A small air piston shifts the spool of a solenoid valve by 5 mm; one goes into each of 3,000 valves a year. It runs in a moulded cylinder that narrows from 20.1 mm at the mouth to 19.9 mm at the floor, 9.5 mm deep. At rest it lies against a 5.2 mm rib across that floor, and at full stroke against the flat valve body at the mouth. The spool's nose, 5.1 mm thick and 2.5 mm long, joins its back. Pilot air of 1.5 to 8 bar enters through the floor beside the rib, so the force reaches 250 N. Friction must stay low, because little force is left over at 1.5 bar.

The cylinder's depth less the stroke leaves 4.5 mm for the whole piston, so seal, socket and stop have to share it. I turn it from acetal, which slides well on the moulded wall without grease doing all the work.

The body is 19.6 mm across, which leaves 0.3 mm on the diameter at the narrow end of the cylinder. The groove is 16.4 mm at its floor and 2.5 mm wide for a 16 x 2 mm O-ring. That squeezes the ring by only about 0.2 mm, to keep the drag down.

A 5 mm socket, 3 mm deep, is pressed onto the spool's nose; the extra 0.5 mm lets the shoulders meet. On the air side a 6 mm boss stands 0.4 mm proud. It touches the rib and keeps the rest of the face clear, so the air acts on it from the start.

CAD program (FreeCAD, mm):

```python
"""Pilot piston."""

import FreeCAD as App
import Part
from FreeCAD import Vector

PILOT_BORE = 20
PILOT_PISTON_L = 4.5
SPIGOT_D = 5
SPIGOT_WELL = 3

PILOT_SEAL = (PILOT_BORE - 3.6, 0.8, 2.5)


def groove(d, start, width, outside):
    """Ring to cut from a round part, down to diameter d."""
    base = Vector(0, 0, start)
    outer = Part.makeCylinder((outside + 1) / 2, width, base)
    inner = Part.makeCylinder(d / 2, width, base)
    return outer.cut(inner)


piston = Part.makeCylinder((PILOT_BORE - 0.4) / 2, PILOT_PISTON_L - 0.4)
boss = Part.makeCylinder(6 / 2, PILOT_PISTON_L)
well = Part.makeCylinder(SPIGOT_D / 2, SPIGOT_WELL)

result = piston.fuse(boss).cut(well).cut(groove(*PILOT_SEAL, PILOT_BORE)).removeSplitter()
Part.show(result)
```
